Design the loose jaw that clamps a welding needle against its holder. One design serves both hands: on the left it is fitted upside down.

Datum is the holder's flat front face and its inner edge. The needle is 3 mm in diameter and upright. Its axis is 2 mm from the edge and 0.25 mm in front of the face, in a groove 1.25 mm deep. Two M3 screws enter the holder 6 mm from the edge, 10 mm apart in height. The jaw may be up to 20 mm high and must not pass the inner edge, because the other pole is there.

A weld pushes the needle along its axis with 61 N. Its spring reaches 76 N at the needle's stop; from there the air cylinder pushes directly, with up to 245 N at 5 bar if one needle lands alone. Needles are changed often, by hirers with a hex key. The jaw sits at weld potential and gets warm. Yearly need: 400.

With screws on only one side of the needle, a flat jaw would tip and pinch it along one edge. This jaw therefore has a heel, 2 mm wide, along its outer edge. The heel's middle is 4 mm outside the screws and the needle is 4 mm inside them, so the jaw draws up square and the needle gets half the screws' force.

With 1 kN in each screw, that is 1 kN on the needle. Two faces at a friction of 0.15 hold 300 N, against 61 N in a weld and 245 N at worst, past the needle's stop. That worst case leaves only about a fifth in hand, so each screw must get its full 1 kN, which takes about 0.6 N·m on the key.

The body is brass, 11 × 19 mm and 5 mm thick at the heel. The rest of the inner face is 0.5 mm lower and has a groove 1.25 mm deep, so the jaw closes on the needle before that face can meet the holder. Heel and groove are milled in one set-up, because their relative height decides the grip. The shape is the same either way up.

The part in CadQuery (millimetres):

```python
"""Needle clamp, as fitted on the right. The origin is the middle of its underside; the holder's face is at y = 2.5 and its inner edge at x = -5.5."""

import cadquery as cq

CLEARANCE = {3: 3.4}  # ISO 273 medium

HOLDER_X0 = 0.5
NEEDLE_D = 3
NEEDLE_X = 2.5
GROOVE = 1.25
CLAMP_T, CLAMP_SCREW_X, CLAMP_SLIT = 4.5, 6.5, NEEDLE_D - 2 * GROOVE
CLAMP_HEEL = 2  # bears on the holder as far outside the screws as the needle lies inside them, so the clamp draws up square

wide, thick, high = 11.5 - HOLDER_X0, CLAMP_T + CLAMP_SLIT, 841 - 822
middle = HOLDER_X0 + wide / 2
NEEDLE_Y = thick / 2 + GROOVE - NEEDLE_D / 2

slit = (
    cq.Workplane("XY", origin=(-wide / 2, thick / 2 - CLAMP_SLIT, 0))
    .box(wide - CLAMP_HEEL, CLAMP_SLIT, high, centered=False)
)
needle = (
    cq.Workplane("XY", origin=(NEEDLE_X - middle, NEEDLE_Y, 0))
    .circle(NEEDLE_D / 2)
    .extrude(high)
)

result = (
    cq.Workplane("XY")
    .box(wide, thick, high, centered=(True, True, False))
    .cut(slit)
    .cut(needle)
    .faces("<Y")
    .workplane(origin=(CLAMP_SCREW_X - middle, 0, high / 2))
    .pushPoints([(0, -5), (0, 5)])
    .hole(CLEARANCE[3])
)
```
